The upholstered seat of a folding massage chair needs a stiff base for a client who sits astride. It rests on two steel straps, each 20 mm wide and 125 mm long from side to side, 95 mm apart between centres. Take the centre of the four fixing points as datum: they lie 50 mm to each side and 47.5 mm in front and behind. M6 screws come up through the straps and reach about 11 mm above them. The chair's post stands some 200 mm in front of the datum. Foam is glued on top, and a cover is pulled round the edge and stapled underneath. The seat carries 1,200 N, of which 600 N may bear 120 mm to one side. Buttocks need at least 340 mm of width. 3,000 a year, for dry indoor use.

Birch plywood takes staples and glue directly and can be routed to any outline, so the base is a 9 mm plywood board. It is kidney-shaped, 376 mm wide and 257 mm from front to back, with a shallow hollow in its front edge.

The sides overhang the straps. 600 N at 120 mm out acts about 58 mm beyond a strap's end, which makes 35 Nm. The board is 233 mm deep there, so the stress is 35,000 / (233 x 9² / 6) = 11 MPa, low for birch plywood even across its face grain.

Four 8 mm through holes take drive-in tee nuts from above. Their 7.7 mm barrels stay inside the 9 mm board, and the screws pull them tighter. The lower edge is rounded to 6 mm, so the stretched cover does not bend over a sharp corner.

The part in OpenSCAD (millimetres):

```openscad
/*
Seat board.

The origin is at the middle of the pad's rear edge; x points backward, away from the post, and z up.
The centre of the four fixing points is at x = -126.5, and the straps' tops are at z = 0.8.
*/

$fn = 96;

STRAP_HOLES = 100;
STRAPS = [140, 235];
SEAT_REACH = 314;
SEAT = [[205, 45], [150, 61], [71, 97]];  // radius, turn
CLOTH = 0.8;
BACKING = 0.5;
TEE_HOLE = 8;
BOARD = 9;
BOARD_AT = CLOTH + BACKING;
BOARD_R = 6;
SIDES = [-1, 1];  // near, far
pad_holes = [for (x = STRAPS, side = SIDES) [x - SEAT_REACH, side * STRAP_HOLES / 2]];

ARC_STEP = 1.5;  // degrees per facet of the outline
FILLET_STEPS = 12;
eps = 0.1;

// Points of an arc between two headings, without its first point; a hollow arc has a negative radius.
function arc(cx, cy, r, from, to) =
    let (n = ceil(abs(to - from) / ARC_STEP))
    [for (i = [1:n])
        let (a = from + (to - from) * i / n)
        [cx + r * sin(a), cy - r * cos(a)]];

// Arcs along one side, from the middle of the rear edge to the middle of the hollow front edge.
function half_outline(rows, inset, x, y, heading = 90, i = 0) =
    i == len(rows)
    ? let (r = y / cos(heading))
        arc(x + r * sin(heading), 0, -r, heading, 270)
    : let (
        r = rows[i][0] - inset,
        turn = rows[i][1],
        cx = x - r * sin(heading),
        cy = y + r * cos(heading),
        points = arc(cx, cy, r, heading, heading + turn),
        end = points[len(points) - 1]
    )
        concat(points, half_outline(rows, inset, end[0], end[1], heading + turn, i + 1));

// Points around the pad.
function outline(rows, inset = 0) =
    let (half = half_outline(rows, inset, -inset, 0))
    concat(
        [[-inset, 0]],
        half,
        [for (i = [len(half) - 2:-1:0]) [half[i][0], -half[i][1]]]
    );

// Solid through a stack of [inset, z] outlines, from the bottom up.
module stacked_outlines(levels) {
    rings = [for (level = levels)
        [for (p = outline(SEAT, level[0])) [p[0], p[1], level[1]]]];
    n = len(rings[0]);
    top = len(rings) - 1;

    polyhedron(
        points = [for (ring = rings) for (p = ring) p],
        faces = concat(
            [[for (i = [0:n - 1]) i]],
            [for (k = [0:top - 1]) for (i = [0:n - 1])
                [k * n + i, (k + 1) * n + i, (k + 1) * n + (i + 1) % n]],
            [for (k = [0:top - 1]) for (i = [0:n - 1])
                [k * n + i, (k + 1) * n + (i + 1) % n, k * n + (i + 1) % n]],
            [[for (i = [n - 1:-1:0]) top * n + i]]
        ),
        convexity = 4
    );
}

// Side of the board, with its rounded lower edge.
profile = concat(
    [for (i = [0:FILLET_STEPS])
        let (a = 90 * i / FILLET_STEPS)
        [CLOTH + BOARD_R * (1 - sin(a)), BOARD_R * (1 - cos(a))]],
    [[CLOTH, BOARD]]
);

translate([0, 0, BOARD_AT])
    difference() {
        stacked_outlines(profile);

        for (p = pad_holes)
            translate([p[0], p[1], -eps])
                cylinder(d = TEE_HOLE, h = BOARD + 2 * eps);
    }
```
